- One of two moving blades that meet at 90° and cut a square notch. They can change places, so that the cut starts at the other end.
- Datum: the apex, with x along the cutting edge. The ram's shoulder bears on the blade's top, 36 mm above the table when raised.
- Seat: 12 mm behind the cutting plane; M8 threads at x 38, 80 and 122, 11 mm below the shoulder. Screw heads are 13 x 8 mm.
- A fixed lower blade passes the cutting plane at 0.1 mm, so nothing may stand proud.
- Stroke 19.1 mm; the raised blade leaves at least 4 mm above the table.
- Notch up to 152 mm in 1.6 mm mild steel. Cutting force is to stay below 8 kN per blade, with an overload of 19.5 kN.
- 1,000 a year.

Cutting the whole length at once would take 152 x 1.6 mm x 320 MPa = 78 kN, so the edge is raked by 4°. It then shears 18 mm² at a time, about 6 kN when sharp.

The blade is 160 mm long and 31.5 mm high at the heel, which leaves 4.5 mm over the table. At the apex it is 20.3 mm high and ends the stroke 3.4 mm below the table's surface, so the corner is cut through.

Both ends are mitred at 45°, so the pair also meets when swapped. The lower face rises 5° behind the edge, which leaves a keen edge to regrind. Counterbores 8.3 mm deep sink the screw heads 0.3 mm below the cutting face.

D2 is milled soft, vacuum hardened for wear and then ground. The shoulder takes the cutting force, so the three screws only hold the blade in its seat.

The part in OpenSCAD (millimetres):

```openscad
// Upper blade right, drawn lying down: the cutting face looks up at z = 0,
// the top edge lies on X with the apex at the origin, and Y points up the machine.

$fn = 96;

CLEAR = 9;         // M8
COUNTERBORE = 14;  // M8
BLADE_L = 160;
UPPER_T = 12;
UPPER_HEEL = 31.5;
RAKE = 4;
BEVEL = 5;
UPPER_PITCH = 42;
UPPER_SCREW_DROP = 11;
UPPER_SINK = 8.3;
UPPER_SCREWS = [for (k = [-1, 0, 1]) BLADE_L / 2 + k * UPPER_PITCH];
eps = 0.01;

tip = UPPER_HEEL - BLADE_L * tan(RAKE);

// mitred at both ends: with the blades swapped, the cut starts at the apex
module blank() {
    rotate([90, 0, 0])
        linear_extrude(UPPER_HEEL + eps)
            polygon([[0, 0], [UPPER_T, -UPPER_T], [BLADE_L - UPPER_T, -UPPER_T], [BLADE_L, 0]]);
}

// everything below the raked and bevelled lower face
module edge_cut() {
    translate([0, -tip, 0])
        rotate([0, 0, -RAKE])
            rotate([BEVEL - 90, 0, 0])
                translate([-BLADE_L, -BLADE_L, -BLADE_L])
                    cube([3 * BLADE_L, 2 * BLADE_L, BLADE_L]);
}

module counterbore_hole() {
    translate([0, 0, -UPPER_T - eps])
        cylinder(d = CLEAR, h = UPPER_T + 2 * eps);
    translate([0, 0, -UPPER_SINK])
        cylinder(d = COUNTERBORE, h = UPPER_SINK + eps);
}

difference() {
    blank();
    edge_cut();
    for (a = UPPER_SCREWS)
        translate([a, -UPPER_SCREW_DROP, 0])
            counterbore_hole();
}
```
